This is the back of a hand-held toy transmitter and the house of its two AA cells (14.5 x 50.5 mm each); 100,000 a year. In mm from the seam's centre, with z toward the user, it closes a front shell of 115 mm width with 2.2 x 9.5 mm screws at (±27, 23) and (±43, −31). A circuit board's underside lies at z 0.9, with stick modules at x ±33 that thumbs may press hard. Contact plates are 0.5 thick and 12 tall, 10 wide singly and 24.8 as a pair; each cell lies between a 1 mm pip and a spring 8 mm long when free. A door, 58.7 x 32 x 1.5 and centred at y −6, hooks in with two tongues at x ±16; its captive M2 x 10 screw, at y 14.5 in a 7.4 mm wide ear that reaches 2 mm further in, is kept by a 4 x 0.8 mm threaded washer and needs a 3 x 3 mm brass insert. An aerial stub's 11 mm barrel, 6.2 long, lies between the shells from y 23.4.

Cells decide the depth. Lying side by side under the board they need a box of 56.5 x 29.8 mm with its floor at z −4.5, and the back comes to z −21. Lengthwise that leaves about 4 mm for the springs. The box is moulded in the shell, in ABS, so it costs no extra piece and stiffens the 1.8 mm wall. Upright ribs make slots that hold the contacts by their edges, and openings in the floor let the solder tags through. A toy must have polarity marks, so the box's floor bears a + and a − for each cell, raised 0.3 mm: the + lies toward positive x for the cell at y 1.4, and toward negative x for the one at y −13.4. Each cell lies on the floor along its middle, where the marks would lift it; they stand 4.8 mm to its outer side, where its curve leaves them over 0.5 mm.

Two ribs under each stick rise to the board, so a hard thumb presses on the case and not on the solder joints. The closing screws sit in deep wells, which lets short screws reach the front shell.

The door's screw will be turned at each change of cells, so a boss takes the melted-in brass insert. The screw pulls the insert back the way it went in, so the insert's hole is 2.7 mm wide and grips the knurl by 0.15 mm a side; a hole of 2.94 mm would leave only 0.03 mm. Two windows catch the door's tongues. A 1.2 mm lip aligns the shells, and a half cradle bears the stub.

The part in build123d (millimetres):

```python
"""Rear shell."""

import functools
import math
from build123d import *

DRAFT = 2  # degrees, for a pocket that is given no other
WALL, FACE_Z, BACK_Z = 1.8, 13, -21
CASE = [
    (15, 29.3, 15, 26.5, 15, 24), (25, 30.8, 23, 27.8, 23, 24.8), (35.5, 29, 29, 26, 30, 23.3), (42, 24, 32.5, 21, 34.5, 19),
    (46.5, 15.5, 34.5, 12.5, 37, 12), (52, 2.5, 37.5, 0.5, 39.5, 1), (56, -11, 39.5, -10, 42, -10), (57.5, -25, 41, -19, 43.5, -21),
    (55.5, -40, 41.5, -25.5, 44, -31), (51, -48.3, 40.5, -29, 43.3, -36), (45.5, -50.3, 38.5, -30.2, 41.3, -37), (39.5, -47, 35, -29.7, 38, -35),
    (32.5, -39.8, 29.5, -28.2, 30.5, -30), (24, -35.5, 22, -27.6, 22, -28), (12, -34.6, 11, -27.5, 11, -27.5), (0, -34.5, 0, -27.5, 0, -27.5),
]
BROW = [(0, 31.8, 0, 29, 0, 26.5), (8, 31.2, 8, 28.4, 8, 25.9), CASE[0]]
LIP, LIP_INSET = 1.2, 1.05
STUB_D = 8.6
STUB_BARREL_D, STUB_BARREL_Y, STUB_BARREL = 11, 23.4, 6.2  # lies in a cradle between the shells
BOARD_Z, BOARD_THICK = 2.5, 1.6  # its top
STICK_RIB, STICK_RIB_X, STICK_RIB_Y = (10.4, 1.4), 34.4, 2.5  # two in the rear shell bear the board under each stick
CASE_SCREWS = [(s * x, y) for s in (-1, 1) for x, y in ((27, 23), (43, -31))]
CLEAR_D = 2.4
WELL_D = 5
AA_D = 14.3
AA_PITCH = 14.8
BOX, BOX_Y, BOX_FLOOR, BOX_WALL = (56.5, 29.8), -6, -4.5, 1.5  # battery box
AA_Z = BOX_FLOOR - AA_D / 2 - 0.05
DOOR, DOOR_THICK, DOOR_GAP = (BOX[0] + 2.2, BOX[1] + 2.2), 1.5, 0.2
DOOR_SCREW_Y, EAR_D, EAR_SINK = 14.5, 7.4, 2
CAPTIVE_LENGTH = 10
CAPTIVE_THREAD = 3.5
RETAINER, INSERT = (4, 0.8), (3, 3)  # diameter and length of the door screw's threaded washer and of its brass insert
RETAINER_Z = BACK_Z + DOOR_THICK + EAR_SINK + RETAINER[1] + 0.1  # floor of the washer's recess
INSERT_Z = BACK_Z + EAR_SINK + CAPTIVE_LENGTH - CAPTIVE_THREAD - 0.2
TONGUE_X, TONGUE = 16, (6, 2.2, 1.2)
CONTACT = (0.5, 10, 12)
CONTACT_RIB = 1.2
CONTACT_SLOT = 0.65
MARK, MARK_HIGH = (3.6, 0.8), 0.3  # a bar of the polarity marks
MARK_X, MARK_Y = 23, AA_PITCH / 2 + 4.8  # from the box's middle; beside the lines on which the cells lie


def tan(degrees):
    return math.tan(math.radians(degrees))


def closed(*edges):
    """The face inside a run of curves, whose gaps are closed by straight lines."""
    gaps = [Edge.make_line(a @ 1, b @ 0) for a, b in zip(edges, [*edges[1:], edges[0]]) if (a @ 1 - b @ 0).length > 1e-6]
    return Face(Wire([*edges, *gaps]))


def lofted(sections, ruled=False):
    with BuildPart() as body:
        loft(sections, ruled=ruled, clean=False)
    return body.part


def pocket(centre, size, start, end, radius=1.0, draft=DRAFT):
    """A drafted block with round corners: size at height start, narrowing toward height end."""
    less = 2 * abs(end - start) * tan(draft)
    with BuildPart() as block:
        for z, cut in ((start, 0), (end, less)):
            with BuildSketch(Plane.XY.offset(z)), Locations(centre):
                if radius:
                    RectangleRounded(size[0] - cut, size[1] - cut, radius)
                else:
                    Rectangle(size[0] - cut, size[1] - cut)
        loft(ruled=True)
    return block.part


def peg(centre, d, start, end, draft=1.0):
    """A drafted pin or hole: d at height start, narrowing toward height end."""
    with BuildPart() as pin:
        with BuildSketch(Plane.XZ):
            Polygon((0, start), (d / 2, start), (d / 2 - abs(end - start) * tan(draft), end), (0, end), align=None)
        revolve(axis=Axis.Z)
    return Pos(*centre) * pin.part


def case_outline(z, side=1, roll=0.0, inset=0.0):
    """The case's outline at height z, where its wall has rolled over by that angle from the seam toward the face (side 1) or the back (side -1)."""
    sin, cos = math.sin(math.radians(roll)), math.cos(math.radians(roll))
    share, first = 0.96 * (1 - cos) + 0.04 * sin, 2 if side > 0 else 4
    flip = lambda rows: [[-v if k % 2 == 0 else v for k, v in enumerate(row)] for row in rows]
    runs = []
    for rows in (flip(BROW[:0:-1]) + BROW, CASE + flip(CASE[-2::-1])):
        seam = Edge.make_spline([Vector(*row[:2]) for row in rows], parameters=list(range(len(rows))))
        run = []
        for row in rows:
            rim, edge = Vector(*row[:2]), Vector(*row[first:first + 2])
            inward = Vector(0, -1) if abs(rim.X) == CASE[0][0] else seam.tangent_at(rim).cross(Vector(0, 0, 1))
            run.append(rim + (edge - rim) * share + inward * (inset * cos + 0.4 * sin) + Vector(0, 0, z))
        runs.append(Edge.make_spline(run, parameters=list(range(len(run)))))
    brow, rest = runs
    return closed(brow, rest.trim(0, 0.5), rest.trim(0.5, 1))


@functools.cache
def pillow(side, inset=0.0):
    """The front (1) or the rear (-1) of the case as a solid, or what lies inset inside it."""
    start = (0 if side > 0 else LIP) - side * inset / 2
    end = (FACE_Z if side > 0 else BACK_Z) - side * inset
    return lofted([case_outline(start + (end - start) * math.sin(math.radians(roll)), side, roll, inset) for roll in range(0, 81, 10)][:-1]
                  + [case_outline(start + (end - start) * 0.985, side, 80, inset), case_outline(end, side, 88, inset)])


def stub_seat():
    """The room of the antenna stub, between the shells."""
    with BuildPart() as seat:
        with BuildSketch():
            low, high, barrel = STUB_BARREL_Y - 0.1, STUB_BARREL_Y + STUB_BARREL + 0.1, STUB_BARREL_D / 2 + 0.1
            Polygon((0, low - 3), (2.5, low - 3), (2.5, low), (barrel, low), (barrel, high), (STUB_D / 2 + 0.1, high), (STUB_D / 2 + 0.1, 35), (0, 35),
                    align=None)
        revolve(axis=Axis.Y)
    return Rot(0, 90, 0) * seat.part


def stub_cradle(side):
    """Three walls that run into the case's: they bear the stub's barrel and back its end."""
    floor, middle = FACE_Z if side > 0 else BACK_Z, (0, STUB_BARREL_Y + 6)
    with BuildPart() as cradle:
        add(pocket(middle, (9, 14.8), floor, 0, 0, 0.5))
        add(pocket(middle, (6, 11), 0, floor, 0, 0.5), mode=Mode.SUBTRACT)
    return cradle.part


def tongue_windows():
    return [Pos(s * TONGUE_X, BOX_Y - BOX[1] / 2 - 1.7, BACK_Z + DOOR_THICK) * pocket((0, 0), (TONGUE[0] + 1.4, 5.6), 20, 0, 0, 1) for s in (-1, 1)]


def contact_places():
    """Plus and minus at one end of the battery box, the bridge at the other; each looks along its own +x."""
    ends = [Location((BOX[0] / 2, BOX_Y + s * AA_PITCH / 2, AA_Z), (0, 0, 180)) for s in (1, -1)]
    return [*ends, Location((-BOX[0] / 2, BOX_Y, AA_Z))]


def door_outline(gap):
    with BuildSketch() as outline:
        with Locations((0, BOX_Y)):
            RectangleRounded(DOOR[0] + 2 * gap, DOOR[1] + 2 * gap, 1.5)
        with Locations((0, DOOR_SCREW_Y - 2.5)):
            SlotCenterToCenter(5, EAR_D + 2 * gap, rotation=90)
    return outline.sketch


@functools.cache
def make_rear_shell():
    door_seat, ear_seat = BACK_Z + DOOR_THICK, BACK_Z + DOOR_THICK + EAR_SINK
    screw_floor = BACK_Z + EAR_SINK + CAPTIVE_LENGTH + 0.8
    with BuildPart() as inside:  # battery box, the door's boss, ribs under the sticks, screw wells and cradle
        add(pocket((0, BOX_Y), [v + 2 * BOX_WALL + 0.6 for v in BOX], BACK_Z, BOX_FLOOR + BOX_WALL, 1.5, 0.8))
        add(pocket((0, BOX_Y), [v + 2 * BOX_WALL + 0.4 for v in DOOR], BACK_Z, door_seat + BOX_WALL, 2))
        add(peg((0, DOOR_SCREW_Y), EAR_D + 2 * BOX_WALL + 0.4, BACK_Z, ear_seat + BOX_WALL))
        add(peg((0, DOOR_SCREW_Y), RETAINER[0] + 3, ear_seat, screw_floor + BOX_WALL, 0.5))
        add(pocket((0, DOOR_SCREW_Y - 3.4), (3, 2), ear_seat, screw_floor + BOX_WALL, 0, 0.5))  # ties that boss to the box
        add([pocket((s * STICK_RIB_X, t * STICK_RIB_Y), STICK_RIB, BACK_Z, BOARD_Z - BOARD_THICK, 0, 0.5) for s in (-1, 1) for t in (-1, 1)])
        add([peg(at, WELL_D + 3.2, BACK_Z, 0) for at in CASE_SCREWS])
        add(stub_cradle(-1))
        add(pillow(-1, WALL / 2), mode=Mode.INTERSECT)
    with BuildPart() as shell:
        add(pillow(-1))
        add(pillow(-1, WALL), mode=Mode.SUBTRACT)
        with BuildSketch():  # the lip
            Rectangle(130, 110)
            add(case_outline(0, inset=LIP_INSET), mode=Mode.SUBTRACT)
        extrude(amount=LIP + 1, dir=(0, 0, 1), mode=Mode.SUBTRACT)
        add(inside.part)
        add(pocket((0, BOX_Y), (BOX[0] + 0.3, BOX[1] + 0.3), BACK_Z, BOX_FLOOR, 0, 0.55), mode=Mode.SUBTRACT)
        extrude(Pos(0, 0, BACK_Z - 1) * door_outline(DOOR_GAP), amount=DOOR_THICK + 1, dir=(0, 0, 1), mode=Mode.SUBTRACT)
        add(peg((0, DOOR_SCREW_Y), EAR_D + 2 * DOOR_GAP, door_seat - 0.5, ear_seat), mode=Mode.SUBTRACT)
        add(peg((0, DOOR_SCREW_Y), RETAINER[0] + 0.4, ear_seat, RETAINER_Z), mode=Mode.SUBTRACT)
        add(peg((0, DOOR_SCREW_Y), INSERT[0] + 0.3, ear_seat, INSERT_Z, 0.5), mode=Mode.SUBTRACT)
        add(peg((0, DOOR_SCREW_Y), INSERT[0] - 0.3, INSERT_Z, screw_floor, 0), mode=Mode.SUBTRACT)  # the insert is melted in
        add(tongue_windows(), mode=Mode.SUBTRACT)
        add([peg(at, WELL_D + 0.5, BACK_Z - 1, -BOX_WALL, 0.7) for at in CASE_SCREWS], mode=Mode.SUBTRACT)
        with BuildSketch(Plane.XY.offset(-WALL)), Locations(*CASE_SCREWS):
            Circle(CLEAR_D / 2)
        extrude(amount=WALL, mode=Mode.SUBTRACT)
        plus, minus, bridge = contact_places()
        for place, wide in ((plus, CONTACT[1]), (minus, CONTACT[1]), (bridge, CONTACT[1] + AA_PITCH)):  # ribs that hold the contacts by their edges
            add([place * pocket((0.6, s * (wide / 2 + 0.2)), (2 * CONTACT_RIB + 0.3, 2.4), AA_D / 2 + 0.1, AA_D / 2 - CONTACT[2], 0, 0.6) for s in (-1, 1)])
            with BuildSketch(Plane(place * Pos(0, 0, AA_D / 2 + 0.05) * Rot(90, 0, 0))):
                Polygon((0, 0), (-0.1, -AA_D), (CONTACT_SLOT + 0.2, -AA_D), (CONTACT_SLOT, 0), align=None)
            extrude(amount=wide / 2 - 0.03, both=True, mode=Mode.SUBTRACT)
        with Locations(plus, minus), Locations((0, 0, AA_D / 2)):  # slots for the solder tags
            Box(1.2, 3.4, 4, align=(Align.MIN, Align.CENTER, Align.CENTER), mode=Mode.SUBTRACT)
        with BuildSketch(Plane.XY.offset(BOX_FLOOR - MARK_HIGH)):  # a + and a - for each cell
            for s in (-1, 1):
                with Locations((-MARK_X, BOX_Y + s * MARK_Y), (MARK_X, BOX_Y + s * MARK_Y)):
                    Rectangle(*MARK)
                with Locations((s * MARK_X, BOX_Y + s * MARK_Y)):  # makes the + of one bar
                    Rectangle(*MARK[::-1])
        extrude(amount=MARK_HIGH + 0.2)
        add(stub_seat(), mode=Mode.SUBTRACT)
    return shell.part


result = make_rear_shell()
```
